At the front of a subsea arm's dry forearm, a cap holds the main bearing and the seals of the rotating wrist shaft.

Millimetres forward of the tube's front face:
- Tube: 85 bore, 108 outside, eight M4 threads on a 100 circle, O-ring in its face.
- Bearing: 47 outside, from 7 to 19. A retaining ring, 75.95 in diameter, clamps it from behind with four M5 screws at (±15, ±29.5) that reach to 18.
- Shaft: 30 diameter from 21 to 31, then 46.
- Pressure seal 30 × 38 × 4 and dirt seal 30 × 42 × 4, with grease between them.
- A turning skirt, 49 bore, begins at 26.
- Sea pressure 3.0 MPa. Bearing load: 5.4 kN rearward, and 8.3 kN radial in a snag.
- 40 caps a year.

Bearing, seals and tube must share one axis, or the lip runs eccentrically under pressure. The tube's pilot, the bearing seat and the shaft bore are therefore turned in one chucking, from the rear. The seal seats open forward, so they are turned afterwards, trued to that bore.

The bearing rests against a front shoulder. Its seat is 11.80 to 11.85 mm deep, drawn at 11.825. The bearing's nominal width is 12 mm, but bearings run up to 0.12 mm narrower. In a seat 12 mm deep the retaining ring could meet the cap first and leave the bearing up to 0.12 mm loose. In this one every bearing stands 0.03 to 0.20 mm proud, so that the ring always presses on the bearing. The shoulder stays at 19 mm, and the face behind the bearing lies further forward instead, so the shaft keeps its place. Rearward thrust goes through the retaining ring to the four M5 screws, 1.35 kN each. Their threads are 12.5 mm deep and blind, ending about 2.7 mm short of the outer face, so no water path opens.

The body is 16.8 mm thick round the bearing. A solid plate of that thickness would see 24 MPa at depth, and the central bore about doubles it, which 6061-T6 bears.

The pressure seal sits in a 38 mm seat against a floor, with 1 mm left ahead of it for grease, and the dirt seal in a 42 mm seat in front. The nose is 48 mm in diameter and ends at 30 mm. It reaches 4 mm into the skirt, which shields the lips from grit and line.

CAD program (CadQuery, mm):

```python
"""Front cap. Its nose holds the pressure seal and, ahead of a ring of grease, the dirt lip. z points forward; z = 192 is the tube's front face."""

import cadquery as cq

LEAD = 0.5  # lead-in chamfer of bores, pins and spigots
RUN = 0.05  # running play, off the shaft
PITCH = {2.5: 0.45, 3: 0.5, 4: 0.7, 5: 0.8, 6: 1, 8: 1.25, 10: 1.5}  # ISO coarse threads
CLEAR = {2.5: 2.7, 3: 3.4, 4: 4.5, 5: 5.5, 6: 6.6, 8: 9}
TUBE_BORE = 85
COLLAR_D = 108
STEP_D = 84
NOSE_D = 48
TUBE_FRONT = 192
FRONT_FLANGE = 200
FRONT_STEP = 216
FRONT_FACE = 222
COLLAR_PCD = 100
COLLAR_SCREWS = 8
PILOT_L = 3
RECESS_D = 76
MAIN = (25, 47, 12)
MAIN_Z = 199
MAIN_SEAT = 11.825  # 11.80 to 11.85 deep, so that even the narrowest bearing, 11.88, stands proud
MAIN_RELIEF = 40
WRIST_SCREWS = [(x, y) for x in (-15, 15) for y in (-29.5, 29.5)]
LIP_SEAL = (30, 38, 4)
LIP_SEAL_Z = 213
DIRT_LIP = (30, 42, 4)


def profile(*corners):
    """Half the section of a round piece, as (diameter, z); a third number chamfers that corner."""
    spots, points = [cq.Vector(c[0] / 2, c[1]) for c in corners], []
    for k, corner in enumerate(corners):
        neighbours = (spots[k - 1], spots[(k + 1) % len(spots)])
        points += [spots[k] + (n - spots[k]).normalized() * corner[2] for n in neighbours] if len(corner) > 2 else [spots[k]]
    return cq.Workplane("XZ").polyline([(p.x, p.y) for p in points]).close()


def tapped(places, d, depth):
    """Blind threads, drilled two pitches deeper."""
    return places.cboreHole(d - PITCH[d], d, depth, depth + 2 * PITCH[d])


pilot, rear, bearing, lip, bore = TUBE_BORE - RUN, TUBE_FRONT - PILOT_L, MAIN_Z + MAIN[2], FRONT_FACE - DIRT_LIP[2], LIP_SEAL[0] + 0.6
face = bearing - MAIN_SEAT  # the retaining ring meets the bearing before this face

cap = profile(
    (RECESS_D, rear, LEAD), (pilot, rear, LEAD), (pilot, TUBE_FRONT),
    (COLLAR_D, TUBE_FRONT, 0.3), (COLLAR_D, FRONT_FLANGE, LEAD),
    (STEP_D, FRONT_FLANGE), (STEP_D, FRONT_STEP, 2),
    (NOSE_D, FRONT_STEP), (NOSE_D, FRONT_FACE, LEAD),
    (DIRT_LIP[1], FRONT_FACE, LEAD), (DIRT_LIP[1], lip),
    (LIP_SEAL[1], lip, LEAD), (LIP_SEAL[1], LIP_SEAL_Z),
    (bore, LIP_SEAL_Z), (bore, bearing + 0.5),
    (MAIN_RELIEF, bearing + 0.5), (MAIN_RELIEF, bearing),
    (MAIN[1], bearing), (MAIN[1], face, LEAD), (RECESS_D, face),
).revolve(360, (0, 0, 0), (0, 1, 0))

cap = (
    cap.copyWorkplane(cq.Workplane("XY", origin=(0, 0, FRONT_FLANGE)))
    .polarArray(COLLAR_PCD / 2, 180 / COLLAR_SCREWS, 360, COLLAR_SCREWS)
    .hole(CLEAR[4], FRONT_FLANGE - TUBE_FRONT)
)

seat = cq.Workplane(cq.Plane(origin=(0, 0, face), xDir=(1, 0, 0), normal=(0, 0, -1)))
cap = tapped(cap.copyWorkplane(seat).pushPoints(WRIST_SCREWS), 5, 12.5)

result = cap
```
